House a small camera that looks ahead from a field robot and is tilted by hand, from 10 degrees up to 45 down.

Datum: the lens axis where it crosses the front face of the camera's board.

- The board is 25 x 24 x 1 mm, centred 2.5 mm above the lens axis. The lens is 7 mm across and stands 5.5 mm forward. Two of the board's 2.4 mm holes can be used, at (-10.5, 12.5) and (10.5, 0).
- A flat cable, 16 mm wide, leaves the lower edge and folds to the rear.
- The mount has three ears, each 3 mm thick, at a pitch of 6.2 mm. An M3 cross screw passes them 28 mm below the lens and 0.5 mm forward of the board's face. Its end stops meet a flat underside 21 mm below the lens.
- A separate cover closes the rear, 4.5 mm behind the datum, with one 2.2 mm tapping screw 15.5 mm below the lens. Its two posts reach forward to the board's rear, behind the two holes, and hold the board in place.

The tilt must hold by friction on rough ground. Splashes come from the front. Ten a year.

Friction has little to hold: some 20 g at 28 mm is 5.5 N mm, and a jolt of five times the weight makes that 27. Four rubbing faces, at a mean radius of 3.5 mm and a friction of 0.2, hold it with a squeeze of 10 N. So two prongs squeezed between the mount's ears by the cross screw are enough. They are 3 mm thick in gaps of 3.2 mm, so a light turn of the screw closes them.

The case is printed in PETG, front face down, in 0.1 mm layers. The pocket then opens upward and its small pegs come out cleanly.

The board goes in from behind. Two square posts on the 1.5 mm front wall stop it, so the lens ends flush with the case's face. Two 2 mm pegs, 0.8 mm long, enter the board's holes and place it without screws. The lens hole has 0.3 mm of play all round. Left open, that gap would let splashes through to the board. So once the board and cover are in, a bead of neutral-cure silicone, some 2 mm wide, closes it from the front, clear of the glass. It has to be cut before the board can come out again.

A slot at the bottom of the pocket lets the cable fold back. Below it the case narrows to a flat chin, which meets the mount's stops and holds the cover's screw.

The part in CadQuery (millimetres):

```python
"""Camera case."""

import cadquery as cq

SIDES = (-1, 1)
CLEAR = {2: 2.4, 3: 3.4, 4: 4.5, 5: 5.5, 6: 6.6, 8: 9}  # clearance holes, ISO 273 medium
PILOT = {2.2: 1.7, 2.9: 2.3}  # holes for tapping screws in PETG
camera_w, camera_h, camera_t, camera_y, lens_d, lens_h = 25, 24, 1, 2.5, 7, 5.5
camera_holes, ribbon_w = ((-10.5, 12.5), (10.5, 0)), 16  # of the 21 x 12.5 pattern, whose lower pair is in line with the lens
ribbon_fold = (-11.2, 2.5)
case_w = 30
case_top = 16.5
case_shoulder = -12
case_chin = -21
case_back = -4.5
back_screw = (0, -15.5)
lens_z = 234
hinge_z = 206
hinge_r = 5
prong_t = 3
prong_gap = 0.1


def mirrored(points):
    """The right half of an outline, and its mirror image."""
    return [*points, *((-x, y) for x, y in reversed(points) if x)]


pivot, wall = (hinge_z - lens_z, lens_h - hinge_r), 1.5
back = cq.Workplane("XY", origin=(0, 0, case_back))

case = (
    back.polyline(mirrored([(1.5 * prong_t + prong_gap + 1, case_chin), (case_w / 2, case_shoulder), (case_w / 2, case_top)]))
    .close()
    .extrude(lens_h - case_back)
    .edges("|Z")
    .edges("not <Y")
    .fillet(3)
)

for side in SIDES:
    prong = (
        cq.Workplane("YZ", origin=(side * (prong_t + prong_gap), 0, 0))
        .moveTo(case_chin, pivot[1] - hinge_r)
        .lineTo(pivot[0], pivot[1] - hinge_r)
        .threePointArc((pivot[0] - hinge_r, pivot[1]), (pivot[0], pivot[1] + hinge_r))
        .lineTo(case_chin, pivot[1] + hinge_r)
        .close()
        .moveTo(*pivot)
        .circle(CLEAR[3] / 2)
        .extrude(prong_t / 2, both=True)
    )
    case = case.union(prong)

pocket = (
    back.center(0, camera_y)
    .rect(camera_w + 0.8, camera_h + 0.8)
    .extrude(lens_h - wall - case_back)
    .edges("|Z")
    .fillet(2)
)
posts = cq.Workplane("XY").pushPoints(camera_holes).rect(5.4, 5.4).extrude(lens_h - wall)
ribbon = (
    back.center(0, ribbon_fold[0] + ribbon_fold[1] / 2)
    .rect(ribbon_w + 2, 2 * ribbon_fold[1])
    .extrude(4)
)
lens = cq.Workplane("XY").circle((lens_d + 0.6) / 2).extrude(lens_h)  # the gap round the lens is sealed with silicone from the front
pegs = cq.Workplane("XY").pushPoints(camera_holes).circle(1).extrude(0.2 - camera_t)
pilot = back.center(*back_screw).circle(PILOT[2.2] / 2).extrude(7)

result = case.cut(pocket).union(posts).cut(ribbon).cut(lens).union(pegs).cut(pilot)
```
